This shaft swings a lifter's gripping frame and carries its vacuum. Measure from the middle. Two spherical plain bearings, 50 mm bore and 35 mm wide, sit at ±100 mm. Between them is a pinion with a 50 mm bore and a hub 118 mm long, for a key of 14 x 9 x 100. From 143.5 to 167.5 mm on each side a hub with a 36 mm square hole takes off the torque.

Working torque is 1,350 N m, at most 1,790, shared by both ends. The rack's push on the pinion is then 21 kN across the shaft. It turns 191 degrees, slowly.

At one end a rotary union needs a 30 mm spigot, 42 mm long, beyond the square. At the other a G1/2 fitting screws in. The shaft goes in endways, with its key, through the pinion and one bearing; the other bearing is then slid on. Indoors, 20 a year.

Everything follows from fitting it endways. Between the squares the shaft keeps one diameter, 49.98 mm, which slides into both bearings and the pinion. The squares are 35.94 mm with their corners turned to 48 mm, so they pass the bores as well.

It is turned from quenched and tempered 42CrMo4 bar, drilled through, milled square at the ends and ground. The 16 mm bore is the vacuum's way through, and G1/2 is tapped into one end.

In the middle, 21 kN on a 200 mm span gives 1,050 N m. With the 5.5 mm deep keyway about 10,600 mm³ remain, so bending reaches 100 MPa. Half the greatest torque, 895 N m, twists each square to about 100 MPa beside the tapped hole. Both are low for this steel, so even one end alone could carry the frame.

The spigot is ground to 30 mm for O-rings, and its long lead-in keeps them from being cut.

The part in OpenSCAD (millimetres):

```openscad
// Tilt shaft. Hollow: the vacuum enters at the spigot and leaves by the G1/2 port in the far end.

$fn = 96;
eps = 0.01;

G12 = [20.96, 1.814, 19];  // major diameter, pitch, core diameter
TWIN_Y = 100;  // middle of each bearing
BOSS_L = 80;
SHAFT_D = 50;
SHAFT_FIT = 49.98;  // g6, so the shaft slides out of both bearings
SHAFT_BORE = 16;
WASHER_T = 3;
END_PLAY = 0.5;
ARM_Y = TWIN_Y + BOSS_L / 2 + WASHER_T + END_PLAY;  // inner face of a tilt arm
SQUARE_FIT = 35.94;
SQUARE_D = 48;
KEY_W = 14;
KEY_H = 9;
KEY_L = 100;
KEY_SUNK = 5.5;
HUB_T = 12;
ARM_T = 12;
SHAFT_END = ARM_Y + ARM_T + HUB_T;
SPIGOT_D = 30;
SPIGOT_L = 42;

// Revolves [diameter, z] points about Z.
module turned(profile) {
    rotate_extrude()
        polygon([for (p = profile) [p[0] / 2, p[1]]]);
}

// A tapped blind hole up from z = 0, drilled to its shoulder, with the drill's point beyond.
module tapped(thread, deep, drilled) {
    major = thread[0];
    core = thread[2];
    turned([
        [0, -eps], [major, -eps], [major, deep],
        [core, deep], [core, drilled], [0, drilled + 0.3 * core]
    ]);
}

// What is turned away around a square end.
module square_cut(height) {
    linear_extrude(height)
        difference() {
            square(2 * SHAFT_D, center = true);
            square(SQUARE_FIT, center = true);
        }
}

module keyway() {
    translate([SHAFT_D / 2 - KEY_SUNK, 0, 0])
        rotate([90, 0, 90])
            linear_extrude(KEY_H)
                hull()
                    for (y = [-1, 1])
                        translate([0, y * (KEY_L - KEY_W) / 2])
                            circle(d = KEY_W);
}

SHAFT_PROFILE = [
    [SPIGOT_D - 3, SHAFT_END + SPIGOT_L],
    [SPIGOT_D, SHAFT_END + SPIGOT_L - 4],
    [SPIGOT_D, SHAFT_END],
    [SQUARE_D - 2, SHAFT_END],
    [SQUARE_D, SHAFT_END - 1],
    [SQUARE_D, ARM_Y],
    [SHAFT_FIT, ARM_Y - 2.5]
];

far = [for (i = [len(SHAFT_PROFILE) - 1 : -1 : 3]) [SHAFT_PROFILE[i][0], -SHAFT_PROFILE[i][1]]];
tip = SHAFT_END + SPIGOT_L;

module shaft() {
    difference() {
        turned(concat(
            [[SHAFT_BORE, tip - 2], [SHAFT_BORE + 4, tip]],
            SHAFT_PROFILE,
            far,
            [[SHAFT_BORE, -SHAFT_END]]
        ));
        for (z = [ARM_Y, -SHAFT_END - eps])
            translate([0, 0, z])
                square_cut(SHAFT_END - ARM_Y + eps);
        keyway();
        translate([0, 0, -SHAFT_END])
            tapped(G12, 14, 21);
    }
}

shaft();
```
